- Datum: the front face, on which the rod's 11.95 mm shoulder bears; depths count rearward.
- The rod's spigot is 7.98 mm across and 7 mm long. Its end is spread to 10.5 mm over the last 2 mm and must end flush.
- It runs in a 25 mm bore and carries a bought double-acting seal for an 18 mm root, 3 mm wide at its base.
- Front stop: a flat collar face round the rod, with a 12.6 mm opening. Rear stop: a flat wall with a 12 mm pocket.
- Air enters at the very ends of the bore, through 2 mm drillings in its side. At 0.5 MPa it must start a 118 N payload from either stop.
- Load on the front stop: up to 609 N.
- 20,000 a year, indoors, greased once.

Starting from a stop settles the shape. If the whole face lay on the stop, air would have almost no area to act on. Each face therefore lands on a 16 mm pad, with the rim set back 0.5 mm in front and 0.8 mm behind. The open ring is π/4 × (25² − 16²) = 290 mm², or 145 N at 0.5 MPa. On the front stop the pad bears on 76 mm², so 609 N gives 8 MPa, which aluminium 6061-T6 takes easily.

The piston is turned, with rim, seal groove and spigot hole cut in one chucking so that they run true. The rim is 24.9 mm. The groove is 18 mm at its root and 3.4 mm wide, centred between the set-back rims, which leaves a 1.15 mm wall on each side. The 8 mm hole is countersunk to 10.5 mm over the last 2 mm to take the spread end.

CAD program (FreeCAD, mm):

```python
"""Piston."""

import FreeCAD as App
import Part
from FreeCAD import Vector

LEAD_IN = 0.3
BORE = 25  # H8 after anodising; fine bored and roller burnished before it
PISTON_LENGTH = 7
SPIGOT_HOLE, SPIGOT_D = 8, 7.98  # anaerobic sealant fills the play and keeps the two chambers apart
FLARE_D, FLARE_DEPTH = 10.5, 2
PISTON_D = BORE - 0.1
PISTON_PAD_D, FRONT_STEP, REAR_STEP = 16, 0.5, 0.8  # round the pads, air reaches enough of the piston to lift the payload off either stop
PISTON_GROOVE_D, PISTON_GROOVE_WIDTH = 18, 3.4
PISTON_GROOVE_MIDDLE = (FRONT_STEP + PISTON_LENGTH - REAR_STEP) / 2


def cylinder(d, z0, z1):
    """A cylinder about z, from z0 up to z1."""
    return Part.makeCylinder(d / 2, z1 - z0, Vector(0, 0, z0))


def band(inner_d, outer_d, z0, z1):
    """A plain ring or groove."""
    return cylinder(outer_d, z0, z1).cut(cylinder(inner_d, z0, z1))


def circles(shape, d, *heights):
    """The round edges about z that have this diameter and one of these heights."""
    rounds = [e for e in shape.Edges if isinstance(e.Curve, Part.Circle)]
    return [e for e in rounds if abs(2 * e.Curve.Radius - d) < 1e-3 and any((e.Curve.Center - Vector(0, 0, z)).Length < 1e-3 for z in heights)]


rim_back = REAR_STEP - PISTON_LENGTH
piston = cylinder(PISTON_PAD_D, -PISTON_LENGTH, 0)
piston = piston.fuse(cylinder(PISTON_D, rim_back, -FRONT_STEP)).removeSplitter()
piston = piston.cut(band(PISTON_GROOVE_D, BORE, -PISTON_GROOVE_MIDDLE - PISTON_GROOVE_WIDTH / 2, -PISTON_GROOVE_MIDDLE + PISTON_GROOVE_WIDTH / 2))
piston = piston.cut(cylinder(SPIGOT_HOLE, -PISTON_LENGTH - 1, 1))
piston = piston.cut(Part.makeCone(FLARE_D / 2, SPIGOT_D / 2, FLARE_DEPTH, Vector(0, 0, -PISTON_LENGTH)))
piston = piston.removeSplitter()
piston = piston.makeChamfer(LEAD_IN, circles(piston, PISTON_D, -FRONT_STEP, rim_back) + circles(piston, SPIGOT_HOLE, 0))

result = piston
Part.show(result)
```
